A case-erecting tool hangs from a robot's flange by this part. Z runs out of the flange from its face; X runs along the tool.

- Flange, ISO 9409-1-50-4-M6: Ø31.5 recess 6 mm deep, four M6 threads on Ø50 at 45°, which take 8 mm of screw, and a Ø6 pin hole at y = −25.
- Tool: a saddle 48.9 mm wide across Y and 68 mm long, from z = 56 upward, with M5 threads in both sides at x = ±19, z = 66.
- An air cylinder, Ø27 at its heads, lies along X at z = 74 and swings slightly. It must pass through.
- The M6 screws are driven from the tool's side before the saddle goes on.
- Tool and work weigh 10 kg; the wrist can apply 55 N m.
- One for each tool, so a few tens a year.

A cylinder that runs straight through, and screws reached from above, both call for a U open at its ends. For a few tens a year no tooling pays, and a U with so thick a base would need its own extrusion die: the part is milled from a solid block of 6061, at least 68 × 64 × 80 mm, since the pilot adds 4 mm to the height of 76.

The base is 12 mm thick, so a 20 mm M6 screw enters the flange by 8 mm. A pilot of Ø31.4 stands 4 mm into the recess. Its 0.1 mm of play lets pilot and pin go in together; the pin sets the angle.

The cheeks are 8 mm thick and 76 mm high. Over their last 20.5 mm the gap is milled from 48 to 49 mm, a sliding fit for the saddle that also squares it. Two countersunk M5 holes in each cheek keep the outside flush. At 55 N m the cheeks see under 10 MPa.

The part in OpenSCAD (millimetres):

```openscad
// Tool adapter.

$fn = 96;

eps = 0.01;

DOWEL_GRIP = 0.01;
LEAD_IN = 0.5;
SPIGOT_PLAY = 0.1;
CLEARANCE_M5 = 5.5;
CLEARANCE_M6 = 6.6;
FLANGE_RECESS = 31.5;
FLANGE_CIRCLE = 50;
FLANGE_PIN = 6;
ADAPTER_L = 68;
ADAPTER_W = 64;
ADAPTER_H = 76;
ADAPTER_BASE = 12;
ADAPTER_PILOT = 4;
CHEEK = 8;
CHEEK_SCREW_X = 19;
CHEEK_SCREW_Z = 66;
LAP_W = 49;
LAP_H = 20.5;

// Evenly spaced children, half a step off the X axis.
module bolt_circle(d, count) {
    for (k = [0 : count - 1])
        rotate([0, 0, 180 / count + 360 * k / count])
            translate([d / 2, 0, 0])
                children();
}

// A U that stands on the X axis.
module channel(width, height, wall, base) {
    a = width / 2;
    b = width / 2 - wall;
    polygon([
        [-a, 0], [a, 0], [a, height], [b, height],
        [b, base], [-b, base], [-b, height], [-a, height]
    ]);
}

// Screw seats on both sides of the tool, each with Z outward.
module side_seats(xs, width, z) {
    for (side = [1, -1], x = xs)
        translate([x, side * width / 2, z])
            rotate([-90 * side, 0, 0])
                children();
}

// A spigot that hangs from Z = 0, with a chamfered lower rim.
module pilot(r, h, lead_in) {
    rotate_extrude()
        polygon([
            [0, -h], [r - lead_in, -h], [r, -h + lead_in],
            [r, eps], [0, eps]
        ]);
}

// A hole down from Z = 0 with a 90 degree countersink.
module countersunk_hole(r, sink_r, depth) {
    translate([0, 0, -depth])
        cylinder(r = r, h = depth + eps);
    translate([0, 0, -sink_r])
        cylinder(r1 = 0, r2 = sink_r + eps, h = sink_r + eps);
}

difference() {
    union() {
        rotate([90, 0, 90])
            linear_extrude(height = ADAPTER_L, center = true)
                channel(ADAPTER_W, ADAPTER_H, CHEEK, ADAPTER_BASE);
        pilot((FLANGE_RECESS - SPIGOT_PLAY) / 2, ADAPTER_PILOT, LEAD_IN);  // ISO 9409-1-50-4-M6
    }

    translate([-ADAPTER_L / 2 - eps, -LAP_W / 2, ADAPTER_H - LAP_H])
        cube([ADAPTER_L + 2 * eps, LAP_W, LAP_H + eps]);

    bolt_circle(FLANGE_CIRCLE, 4)
        translate([0, 0, -eps])
            cylinder(d = CLEARANCE_M6, h = ADAPTER_BASE + 2 * eps);

    translate([0, -FLANGE_CIRCLE / 2, -eps])
        cylinder(d = FLANGE_PIN - DOWEL_GRIP, h = 7 + eps);

    side_seats([-CHEEK_SCREW_X, CHEEK_SCREW_X], ADAPTER_W, CHEEK_SCREW_Z)
        countersunk_hole(CLEARANCE_M5 / 2, 5.6, CHEEK + 1);
}
```
